- An upright bracket web, used twice on a machine: under a tool carousel's shelf and under a small tool-length sensor.
- Datum: the upright mounting plate, y = 0; top edge z = 0.
- Carousel: the shelf lies on the top edge. The carousel's axis is 260 from the plate, and its gearbox, 84 across, hangs down 66 to one side of the web's middle.
- Sensor: a pad 60 deep lies on the top edge, centred 252 from its plate.
- Load: 500 N at 260, with eight full tools.
- The sensor's mounting plate is 180 high.
- The carousel's mounting plate has its lower corner cut off at 45 degrees. Behind the web it reaches 150 down from the top edge on the gearbox's side, and 138 on the other.
- 80 a year, both uses together.

One shape serves both places, so it is sized for the carousel and for the sensor's plate. It is laser-cut from 12 mm S235, ground along its edges because they lie open, then welded and painted.

The top edge is 290 long. That passes the carousel's axis by 30 and supports the sensor's pad over its whole depth (252 + 30 = 282).

The root is 180 high, the full height of the sensor's plate. On the carousel's plate only the upper 138 is backed over the whole thickness; the lowest 30 to 42 hangs free past the cut corner and isn't welded. The moment there is 500 × 260 = 130 N m. The backed height has a section modulus of 12 × 138² / 6 = 38,088 mm³, and 130,000 / 38,088 gives 3.4 MPa, which is still very little for S235. The height serves stiffness and weld length.

From 120 out, the lower edge rises to 30 at the tip, where little moment is left. The 12 mm thickness leaves 18 mm beside the gearbox.

CAD program (FreeCAD, mm):

```python
"""Magazine rib. x runs out from the mounting plate, y down from the top edge, and z = 0 is the middle of the thickness."""

import FreeCAD as App
import Part
from FreeCAD import Vector

STOCK = 5
COLUMN_Y = 10
BRACKET_T = 12
RAM_TUBE = (300, 300, 10)
Z_PAD = (40, 80)
MAGAZINE_T = 20

GUIDE_30_HEIGHT = 45  # a profile rail and its block
RAM_BACK = -GUIDE_30_HEIGHT - (Z_PAD[1] - STOCK)
AXIS_Y = RAM_BACK - RAM_TUBE[1] / 2


def plate(points, t):
    outline = Part.makePolygon([Vector(x, y, -t / 2) for x, y in points + points[:1]])
    return Part.Face(outline).extrude(Vector(0, 0, t))


MAGAZINE_FRONT = COLUMN_Y - MAGAZINE_T
MAGAZINE_REACH = MAGAZINE_FRONT - AXIS_Y

piece = plate([(0, 0), (MAGAZINE_REACH + 30, 0), (MAGAZINE_REACH + 30, 30), (120, 180), (0, 180)], BRACKET_T)

result = piece
Part.show(result)
```
